Inside a robot's wrist joint, this part sits between the gear's flexible cup and the output flange. It centres the cup and holds the output bearing's inner ring. Heights count from the cup's seat, positive into the cup.

- Cup: bore 11 mm, boss 23 mm outside, six M4 threads on radius 8.5, the first at 0°.
- Output flange: end face at −4.5. Its six M4 screws, tightened to 4.5 N m, pass through this part into the cup. So do two 3 mm spring pins on radius 9.2 at 30 and 210°, in 3.05 mm holes.
- Bearing inner ring: bore 30 mm, face at −3, with a 0.2 mm shim on it. The outer ring begins at radius 21.4 and turns past.
- A wire tube is glued in on the axis: 8 mm end, and a 10 mm shoulder that rests at +2.5.
- Torque: 36 N m, repeated and reversing.
- 6,000 a year.

Three neighbours must share one axis here, so all the centring diameters are turned on one piece of bar. A 29.97 mm pilot enters the bearing ring by 1.5 mm, and a 10.97 mm spigot, 2.5 mm long, enters the cup. Each has 0.015 mm of play a side.

Between them is a flange 38 mm across and 2.8 mm thick. It presses on the shimmed ring over a 4 mm wide band and stays 2.4 mm clear of the outer ring.

The screws carry the torque by friction. At 4.5 N m each pulls about 5.6 kN, so 6 × 5,600 × 0.15 × 0.0085 = 43 N m, above the 36 required. The two spring pins back them up. That clamping puts about 175 MPa on the cup's boss, which C45 bears without settling. Screw holes are 4.5 mm, so that they don't disturb the centring.

The 8.05 mm bore leaves a glue line round the tube over 7 mm, and the spigot's end carries the tube's shoulder.

The part in CadQuery (millimetres):

```python
"""Small bearing disc. The cup's seat is at z = -30, and z points into the cup."""

import cadquery as cq

SLIP = 0.015
BOND = 0.025
CLEAR = {2: 2.4, 2.5: 2.9, 3: 3.4, 4: 4.5, 5: 5.5, 6: 6.6, 8: 8.5}
DISC_T = 3
DISC_PILOT, DISC_SPIGOT, SHIM_T = 1.5, 2.5, 0.2  # the shims are picked to nip each ring of the output bearing by 0.05
CHAMFER = 0.3

mouth, ring_t, roller = -48, 5, (30, 55, 10)
screws = 6
boss, cup_screw_r, cup_screw, cup_dowel_r, cup_dowel = (11, 23, 4), 8.5, (4, 16), 9.2, (3, 14)
steady = (8, 12, 3.5)

roller_z = mouth + ring_t
disc_z = roller_z + roller[2]
cup_z = disc_z + DISC_T
tube_r = steady[0] / 2
cup_dowel_hole = cup_dowel[0] + 0.05  # H12, for spring pins ISO 8752

bore, pilot, spigot, edge = tube_r + BOND, roller[0] / 2 - SLIP, boss[0] / 2 - SLIP, roller[0] / 2 + 4
bottom, shim_z, top = disc_z - DISC_PILOT, disc_z + SHIM_T, cup_z + DISC_SPIGOT

disc = (
    cq.Workplane("XZ")
    .polyline([
        (bore, bottom),
        (pilot - CHAMFER, bottom), (pilot, bottom + CHAMFER),
        (pilot, shim_z),
        (edge, shim_z),
        (edge, cup_z - CHAMFER), (edge - CHAMFER, cup_z),
        (spigot, cup_z),
        (spigot, top - CHAMFER), (spigot - CHAMFER, top),
        (bore, top),
    ])
    .close()
    .revolve(360, (0, 0, 0), (0, 1, 0))
)

cup_screw_holes = (
    cq.Workplane("XY", origin=(0, 0, cup_z))
    .polarArray(cup_screw_r, 0, 360, screws)
    .circle(CLEAR[cup_screw[0]] / 2)
    .extrude(-2 * DISC_T)
)
cup_dowel_holes = (
    cq.Workplane("XY", origin=(0, 0, cup_z))
    .polarArray(cup_dowel_r, 180 / screws, 360, 2)
    .circle(cup_dowel_hole / 2)
    .extrude(-2 * DISC_T)
)

result = disc.cut(cup_screw_holes).cut(cup_dowel_holes)
```
